- Twelve contacts take motor currents from a drone's upper board down to the board below; the upper board must lift off by hand.
- Upper board: 1.2 mm thick, one row of twelve 1.0 mm holes at 2.54 mm pitch. The part goes in from underneath and is soldered on top.
- Lower board: carries a socket 4 mm high, for 0.64 mm square pins that may enter by up to 3.6 mm.
- Between the boards hangs a receiver, 4.6 mm deep with its tape. It needs 1.5 mm of air below it.
- Up to 4.5 A in a pin.
- Vibration from the rotors; dry air.
- 2,000 a year.

This is a catalogue part: a PBT bar moulded with twelve square pins. PBT stands the heat of soldering.

The receiver and its air need 6.1 mm between the boards. The socket gives 4 mm, so the bar must be at least 2.1 mm high. A low-profile bar of 2.5 mm makes the gap 6.5 mm, and a taller one would only raise the stack.

Below the bar the pins stand out 3.4 mm, which uses nearly all of the socket's 3.6 mm and doesn't touch bottom. Above it they are 2.4 mm long, so 1.2 mm shows over the board for the solder. The bar is 30.5 mm long and 2.54 mm wide.

The pins must be a 5 A type. The common 3 A ones fall short of 4.5 A.

The part in FreeCAD (millimetres):

```python
"""Header 12."""

import math
import FreeCAD as App
import Part
from FreeCAD import Vector

PITCH = 2.54
PIN = 0.64
BAR_H = 2.5
PIN_OUT = 3.4
PIN_TAIL = 2.4
FRONT_ROW = (-18, 12)


def row(count, x=0.0, y=0.0, heading=0.0, pitch=PITCH):
    """The pins of a straight connector, about its middle."""
    c, s = math.cos(math.radians(heading)), math.sin(math.radians(heading))
    return [(x + c * (k - (count - 1) / 2) * pitch, y + s * (k - (count - 1) / 2) * pitch) for k in range(count)]


count = FRONT_ROW[1]
key = None

header = Part.makeBox(count * PITCH, PITCH, BAR_H, Vector(-count * PITCH / 2, -PITCH / 2, -BAR_H))
pins = [
    Part.makeBox(PIN, PIN, PIN_TAIL + BAR_H + PIN_OUT, Vector(x - PIN / 2, y - PIN / 2, -BAR_H - PIN_OUT))
    for k, (x, y) in enumerate(row(count))
    if k != key
]

result = header.multiFuse(pins).removeSplitter()
Part.show(result)
```
